A fitter with oily hands has to find and press the release of his locking pliers by feel, so the lever's bare steel tail needs a soft, bright cover. Measured from the lever's pivot, the tail is a channel of 1.21 mm sheet, 4.8 to 5.4 mm wide, that runs from a step at x = 15 to its end at x = 34 and has a barb at x = 26; below it, about 10.5 mm under the pivot, lies the round floor of the handle, between sides that stand only about 2 mm above it near x = 23, where their inner edges are 6.7 mm apart. In this trough the cover should come to rest after 6.4 degrees. The finger presses with up to 80 N, and 200,000 are needed a year.

A cover pushed on could be pulled off again by an oily finger, so this one is moulded over the tail, which stands in the mould as an insert. The material is orange TPE. It fills the channel and closes in front of the barb, and that locks it lengthwise.

It starts at the step at x = 15, so its thin front edge has a shoulder to end on along the channel's upper edges; beside and below the channel it ends 0.7 mm thick on plain steel. From there the cover swells to 8.2 mm wide and 6.9 mm high at x = 26 and tapers to a rounded end at x = 38.8, nearly 5 mm beyond the steel. Beside the tail it is 1.4 mm thick at its widest point.

The underside is rounded. At the end of the travel the cover settles between the handle's sides and touches their inner edges, with about 0.6 mm still free above the floor, so the release stops on something soft. But these edges are sheared, and with up to 80 N behind it the cover can be cut on them, so they must be rounded to about 0.3 mm before the handle is plated.

CAD program (FreeCAD, mm):

```python
"""Lever grip."""

import math

import FreeCAD as App
import Part
from FreeCAD import Vector

LEVER_PIVOT = Vector(53, -15, 0)
NOSE_Y = -15.2  # height of the lever's nose, from the same origin as LEVER_PIVOT
RIVET_PLAY = 0.1
LEVER_RIVET = (2.5, 2, 3.6, 0.9)
LEVER_HOLE = LEVER_RIVET[0] + 2 * RIVET_PLAY
LEVER_SHEET = 1.21
WALL = 30
BARREL = 5.3
NOSE, NOSE_X, GRIP_X, TAIL_X = NOSE_Y - LEVER_PIVOT.y, -20, 15, 34
LEVER_ROWS = [(-21, -2.7, WALL, 2.4, 2.3), (-16, -2.9, WALL, 2.4, 2.3), (-8, -3.6, WALL, 2.7, 2.6), (0, -4.7, WALL, 3, 2.8),
              (8, -5.8, WALL, 2.7, 2.6), (16, -6.3, WALL, 2.4, 2.3), (26, -5.9, WALL, 2.7, 2.6), (36, -4.8, WALL, 2.5, 2.4)]
LEVER_SIDE = [(NOSE_X, -9, 0), (TAIL_X, -9, 0), (TAIL_X, -2.8, 1), (26.5, -1.8, 0.4), (26, -3, 0.4), (GRIP_X, -3, 0), (GRIP_X, -1.9, 0),
              (7, -1.2, 12), (0, 4.4, 3.2), (-9, NOSE, 4), (NOSE_X, NOSE, 0.6)]
GRIP_ROWS = [(GRIP_X, -7, 5.6, 3.1, 2.4), (20, -7.2, 6.2, 3.6, 2.9), (26, -7, 6.9, 4.1, 3.35), (31, -6.4, 6.2, 4, 3),
             (35, -5.7, 4.8, 3.3, 2.3), (37.6, -5, 2.9, 2.1, 1.35), (38.8, -4.3, 1, 0.7, 0.4)]


def outline(corners):
    """A face with rounded corners."""
    points = [Vector(x, y, 0) for x, y, _ in corners]
    bends = []
    for i, (x, y, radius) in enumerate(corners):
        point = points[i]
        before = (points[i - 1] - point).normalize()
        after = (points[(i + 1) % len(points)] - point).normalize()
        half_angle = before.getAngle(after) / 2
        reach = radius / math.tan(half_angle)
        middle = point + (before + after).normalize() * (radius / math.sin(half_angle) - radius)
        bends.append((point + before * reach, middle, point + after * reach))
    edges = []
    for i, (start, middle, end) in enumerate(bends):
        if corners[i][2]:
            edges.append(Part.Arc(start, middle, end).toShape())
        edges.append(Part.LineSegment(end, bends[(i + 1) % len(bends)][0]).toShape())
    return Part.Face(Part.Wire(edges))


def faired(rows, count):
    """Rows at even steps, on curves that pass through the given ones without overshooting."""
    rates = [[(q - p) / (b[0] - a[0]) for p, q in zip(a, b)] for a, b in zip(rows, rows[1:])]
    slopes = [rates[0], *([2 * p * q / (p + q) if p * q > 0 else 0 for p, q in zip(a, b)] for a, b in zip(rates, rates[1:])), rates[-1]]
    for i in range(count + 1):
        x = rows[0][0] + (rows[-1][0] - rows[0][0]) * i / count
        k = sum(row[0] < x for row in rows[1:-1])
        step = rows[k + 1][0] - rows[k][0]
        t = (x - rows[k][0]) / step
        yield [a + t * t * (3 - 2 * t) * (b - a) + step * t * (1 - t) * ((1 - t) * p - t * q)
               for a, b, p, q in zip(rows[k], rows[k + 1], slopes[k], slopes[k + 1])]


def channel(rows, inset=0):
    """The solid that a channel's outside wraps; with inset, the room inside it."""
    across = App.Rotation(Vector(0, 1, 0), Vector(0, 0, 1), Vector(1, 0, 0), "XYZ")
    wires = []
    for x, back, height, half, radius in faired(rows, 3 * len(rows)):
        h, w, r = height / 2 - inset, half - inset, radius - inset
        section = outline([(-h, -w, r), (h, -w, r), (h, w, r), (-h, w, r)])
        section.Placement = App.Placement(Vector(x, back + height / 2, 0), across)
        wires.append(section.OuterWire)
    return Part.makeLoft(wires, True, False, False, 8)


def pressing(rows, sheet, side):
    """A channel of one thickness, trimmed to its outline from the side."""
    trim = outline(side).translated(Vector(0, 0, -BARREL - 1)).extrude(Vector(0, 0, 2 * (BARREL + 1)))
    return channel(rows).common(trim).cut(channel(rows, sheet))


def make_release_lever():
    hole = Part.makeCylinder(LEVER_HOLE / 2, 2 * (BARREL + 1), Vector(0, 0, -BARREL - 1))
    return pressing(LEVER_ROWS, LEVER_SHEET, LEVER_SIDE).cut(hole)


result = channel(GRIP_ROWS).cut(make_release_lever()).removeSplitter()
Part.show(result)
```
